- Needed: 600 a year.
- Job: inside a hollow frame beam, spread the pull of five M6 screws that hold a drone arm's hinge to the beam's outer wall.
- The beam's inside is 48 mm high and 24 mm wide; the outer wall is 3 mm aluminium. The part goes in through the open front end.
- Screw centres, as distance from the beam's front end and height from its middle: (19.2, −9.1), (27.1, 15.6), (85.6, −18.2), (92.1, 2.2), (119.4, −4.4). Heads are 10 mm across and 6 mm high, and come in from the opposite wall.
- A 24 mm cable way crosses at (51.8, −5.9).
- A vertical M6 bolt passes 9 mm from the end, its axis 18 mm from the outer wall's inner face.
- Peak pull on the worst screw: up to about 3.5 kN, reversing in rough handling.

The wall is only 3 mm thick, and a screw head pulling on it would bend it. An 8 mm plate behind it is (8/3)² = 7 times as strong in bending and leads the pull towards the beam's flanges.

Eight millimetres plus a 6 mm head takes 14 of the 24 mm inside, so the screws can be placed and turned. The plate also stays clear of the vertical bolt.

The height is 47 mm. That leaves 0.5 mm of play above and below for sliding in, yet still supports the lowest screw head, whose edge lies 23.2 mm from the middle. The length of 131 mm takes in all five screws with metal beyond the outer ones. Holes are 6.6 mm for the screws and 24 mm for the cables.

It is a flat outline with round holes, so it is laser cut from 6061-T6 plate, tumbled to take off the edges, and anodised.

The part in CadQuery (millimetres):

```python
"""Front hinge doubler, drawn flat: x runs forward along the beam, whose front end is at x = 405, and y is the height from the beam's middle."""

import cadquery as cq

LEFT = 1
CLEAR = {3: 3.4, 4: 4.5, 5: 5.5, 6: 6.6, 8: 8.4}
BEAM_SLOPE = 10
BEAM_H = 60
BEAM_FLANGE = 6
BEAM = cq.Location((100, 0, 497), (0, 1, 0), BEAM_SLOPE)
BEAM_TOP = BEAM_H / 2
HINGE_AT = {"rear": (-215, 566), "front": (433, 428)}
HINGE_TILT = {"rear": 5.7, "front": 7.7}
HINGE_Y = 250
BASE_BOLTS = {"rear": ((-44, -13), (-44, 13), (22, -1.5), (22, -22), (50, -22)), "front": ((-44, -13), (-44, 13), (22, -1.5), (22, 20), (50, 22))}
CABLE_WAY_X, CABLE_WAY_D = -14, 24
DOUBLER_T, DOUBLER_PLAY, DOUBLER_U = 8, 0.5, {"rear": (-383, -254), "front": (272, 403)}


def hinge_frame(end, side):
    x, z = HINGE_AT[end]
    tilted = cq.Location((x, side * HINGE_Y, z), (0, 1, 0), -HINGE_TILT[end])
    return tilted * cq.Location((0, 0, 0), (0, 0, 1), 0 if end == "rear" else 180)


def on_beam(frame, *at):
    x, _, z = (BEAM.inverse * frame * cq.Location(at)).toTuple()[0]
    return x, z


end = "front"

frame, half = hinge_frame(end, LEFT), BEAM_TOP - BEAM_FLANGE - DOUBLER_PLAY
u0, u1 = DOUBLER_U[end]

doubler = (
    cq.Workplane("XY", origin=(u0, -half, 0))
    .box(u1 - u0, 2 * half, DOUBLER_T, centered=False)
    .edges("|Z")
    .fillet(4)
    .faces(">Z")
    .workplane(origin=(0, 0, 0))
    .pushPoints([on_beam(frame, x, 0, z) for x, z in BASE_BOLTS[end]])
    .hole(CLEAR[6])
    .faces(">Z")
    .workplane(origin=(0, 0, 0))
    .pushPoints([on_beam(frame, CABLE_WAY_X, 0, 0)])
    .hole(CABLE_WAY_D)
)

result = doubler
```
